- Purpose: the running surface of a guide pulley that leads a diamond wire between a saw's cutting web and its spools.
- Datum: the pulley's axis and mid-plane.
- Wheel: a plain rim, 92 mm in diameter and 12 mm wide, centred on the mid-plane.
- Wire: 0.2 mm, nickel-bonded diamond. Its centre must run at 50 mm radius in the mid-plane.
- The wire turns through 90° on most pulleys and 180° on some. At its greatest tension of 30 N it then loads the pulley with up to 60 N.
- Speed: 1,400 m/min, 4,460 rpm, reversing many times an hour.
- The wire may arrive slightly out of line and must find the middle by itself.
- Damp air with traces of coolant and abrasive.
- Twelve to a saw, 480 a year.

Diamond grit would soon cut a metal groove, so the wire runs on polyurethane, which yields under the grit. At 480 a year the tyre is pressed in a mould. Its groove is an undercut, so the mould's groove ring is split.

The groove is a vee 4.2 mm deep and 7 mm wide at the mouth, open about 80°. A wire up to 3.5 mm off the middle still lands on a flank and slides down. The bottom is 99.6 mm in diameter, which puts the centre of a 0.2 mm wire at 50 mm radius.

The outside is 108 mm. A flat 2.5 mm wide on each side of the groove keeps the lips from being thin edges. Below the wire 3.8 mm of material remains to wear. The bore is a plain 92 mm and the width 12 mm, like the wheel's rim, so the whole inner face can be bonded.

The model, in FreeCAD:

```python
"""Pulley tyre."""

import FreeCAD as App
import Part
from FreeCAD import Vector

WIRE_D = 0.2
PULLEY_R = 50
WHEEL_D = 92


def turned(*profile):
    """Revolves a closed outline of (diameter, z) about z."""
    points = [Vector(d / 2, 0, z) for d, z in profile]
    section = Part.Face(Part.makePolygon(points + points[:1]))
    return section.revolve(Vector(0, 0, 0), Vector(0, 0, 1), 360)


def make_pulley_tyre():
    rim = 2 * PULLEY_R + 8
    return turned((WHEEL_D, -6), (rim, -6), (rim, -3.5), (2 * (PULLEY_R - WIRE_D), 0), (rim, 3.5), (rim, 6), (WHEEL_D, 6))


result = make_pulley_tyre()
Part.show(result)
```
